The cap closes the open outer side of a robot's drive wheel. It keeps dirt off the wheel screws and is the part of the wheel that people see.

Datum: the outer face of the hub's web, on the wheel's axis.
- The hub's rim is 146 mm inside and 166 mm outside, and ends 11 mm above the datum.
- Six M8 screw heads, 8 mm high, stand on an 80 mm circle.
- Six M4 threads in the web lie on a 110 mm circle, midway between those heads.
- The robot's side is 20.5 mm above the datum; nothing may stand out past it.

The wheel turns at up to 212 rpm on dusty, wet floors. The cap comes off at every wheel change, with a hand key. Needed: 2,000 a year.

At 2,000 a year a moulded ABS cap is worth its tool, and ABS stands knocks. The general wall is 2.5 mm.

The cap is 166 mm across, so it covers the rim to its edge, and it stops 0.5 mm above the rim. That way it seats only on its six screw wells, which stand on the web. Each M4 screw clamps the 2.5 mm floor of its well against the web instead of bending the cap's face. The wells also sink the screw heads out of reach of knocks. They taper inside and out to leave the mould.

The centre disc is raised: its underside lies 16.5 mm above the web, well over the 8 mm screw heads. Its top is at 19 mm, 1.5 mm inside the robot's side. A crowned ring surrounds the disc, with a seam 2 mm wide and 0.8 mm deep between them.

The model, in CadQuery:

```python
"""Hub cap. With z out from the hub's web, on which its six screw wells stand. A seam parts the centre disc from the crowned ring round it."""

from math import cos, radians, sin
import cadquery as cq

TYRE_W = 47
CAP_D = 166
CAP_BOSS_D = 94
CAP_BOSS_H = 5
CAP_WALL = 2.5
CAP_SCREW_R = 55
CAP_WELL_D = 9
CAP_CROWN, CAP_CROWN_H, CAP_SEAM = (65, 72), 3, (2, 0.8)
HUB_WEB = (26, 36)
PASS = {3: 3.4, 4: 4.5, 5: 5.5, 6: 6.6, 8: 9, 10: 11, 12: 12.5}


def polar(r, angle, centre=(0, 0)):
    return (centre[0] + r * cos(radians(angle)), centre[1] + r * sin(radians(angle)))


def bolt_circle(r, count, phase=0, centre=(0, 0)):
    return [polar(r, phase + 360 * k / count, centre) for k in range(count)]


CAP_SCREWS = bolt_circle(CAP_SCREW_R, 6)


def cone(d0, d1, z0, z1, at=((0, 0),)):
    solid = cq.Solid.makeCone(d0 / 2, d1 / 2, z1 - z0, cq.Vector(0, 0, z0))
    return cq.Workplane("XY").pushPoints(at).eachpoint(lambda loc: solid.moved(loc))


CAP_Z = TYRE_W - HUB_WEB[1] + 0.5

face, boss, (inner, outer) = CAP_Z + CAP_WALL, CAP_BOSS_D / 2, CAP_CROWN
crown, (seam, depth) = face + CAP_CROWN_H, CAP_SEAM
inside = [(0, CAP_Z + CAP_BOSS_H), (boss - CAP_WALL - 1, CAP_Z + CAP_BOSS_H), (boss - CAP_WALL, crown - CAP_WALL), (inner, crown - CAP_WALL), (outer, CAP_Z), (CAP_D / 2, CAP_Z)]
outside = [(CAP_D / 2 - 0.1, face), (outer, face), (inner, crown), (boss + seam, crown), (boss + seam - 0.5, crown - depth), (boss, crown - depth),
           (boss - 1, face + CAP_BOSS_H), (0, face + CAP_BOSS_H)]

section = cq.Sketch().polygon(inside + outside + inside[:1])
for corner, radius in ((outside[0], 1.5), (outside[1], 8), (outside[2], 8), (outside[-2], 1.5)):
    section = section.reset().vertices(cq.selectors.NearestToPointSelector((*corner, 0))).fillet(radius)
section.reset()

cap = (
    cq.Workplane("XZ")
    .placeSketch(section)
    .revolve(360, (0, 0, 0), (0, 1, 0))
    .union(cone(CAP_WELL_D + 3.2, CAP_WELL_D + 3.8, 0, crown - CAP_WALL, CAP_SCREWS))
    .cut(cone(CAP_WELL_D - 0.6, CAP_WELL_D, CAP_WALL, crown, CAP_SCREWS))
    .cut(cq.Workplane("XY").pushPoints(CAP_SCREWS).circle(PASS[4] / 2).extrude(CAP_WALL))
)

result = cap
```
